- Insulating pedestal under a live busbar (550 V DC) on an earthed steel plate. Surface path from bar to plate: at least 12 mm.
- Bar: 80 x 12 mm and 16 mm high; lies on top.
- A hood covers both. Inside it is 81.7 x 13.7 mm at the plate, narrowing by 1° a side, with its roof 32.3 mm above the plate.
- The hood has a window in the middle of each long side: 13 mm long, from 3.85 to 7.15 mm above the plate, in a 2 mm wall.
- Pushed in from below, it must keep bar and hood together until they are screwed down.
- Terminal screws press down on the bar. Air up to 80 °C.

Roof height less bar height leaves 16.3 mm. The pedestal is 16 mm high, which leaves the bar 0.3 mm of play and gives a 16 mm path to the plate, more than the 12 mm asked.

It is moulded in glass-filled, flame-retardant PBT, which stays stiff under the screws in warm air. A solid block would sink and warp, so three cells are cored from below. That leaves 2 mm walls and a 2 mm top, with two cross walls that hold the top up under the bar.

A barb on each long side, 12 mm long, snaps into the hood's window. It slopes on top, to spread the hood on the way in, and is flat below at 4 mm, to catch the sill. It stands out 0.9 mm, of which about 0.7 mm engages.

The sides taper both ways from the barbs' flat underside. The mould parts there, so the barbs need no slides.

The part in CadQuery (millimetres):

```python
"""Bar carrier. The pedestal that snaps into the hood and keeps the busbar off the plate"""

import cadquery as cq

RIB_DRAFT = 1
BAR_W = 12
BAR_LENGTH = 80
BAR_Z, CELL_PITCH = 16, 26  # the height is the creepage to the plate
COVER_T = 2
COVER_W = BAR_W + 1.7
BARB, BARB_Z, BARB_L, BARB_H = 0.9, 4, 12, 3


def level(x, y, z0, z1):
    """The plane through (x, y, z0) that faces z1."""
    return cq.Plane((x, y, z0), (1, 0, 0), (0, 0, z1 - z0))


def block(x, y, z0, z1, w, h, r, draft=RIB_DRAFT):
    """A rounded block, w x h at z0, that narrows towards z1."""
    outline = cq.Sketch().rect(w, h).vertices().fillet(r)
    return cq.Workplane(level(x, y, z0, z1)).placeSketch(outline).extrude(abs(z1 - z0), taper=draft)


def edges_at(piece, z):
    return piece.edges(
        cq.selectors.BoxSelector((-BAR_LENGTH, -BAR_W, z - 0.01), (BAR_LENGTH, BAR_W, z + 0.01))
    )


width = COVER_W - 0.5
carrier = block(0, 0, BARB_Z, 0, BAR_LENGTH, width, 1.5).union(
    block(0, 0, BARB_Z, BAR_Z, BAR_LENGTH, width, 1.5)
)
barbs = (
    cq.Workplane("YZ")
    .polyline(
        [
            (-width / 2 - BARB, BARB_Z),
            (width / 2 + BARB, BARB_Z),
            (width / 2 - 0.1, BARB_Z + BARB_H),
            (-width / 2 + 0.1, BARB_Z + BARB_H),
        ]
    )
    .close()
    .extrude(BARB_L / 2, both=True)
)
carrier = carrier.union(barbs)
for i in (-1, 0, 1):
    carrier = carrier.cut(
        block(i * CELL_PITCH, 0, 0, BAR_Z - COVER_T, CELL_PITCH - COVER_T, width - 2 * COVER_T, 1.5)
    )
carrier = edges_at(carrier, BAR_Z - COVER_T).fillet(1)

result = carrier
```
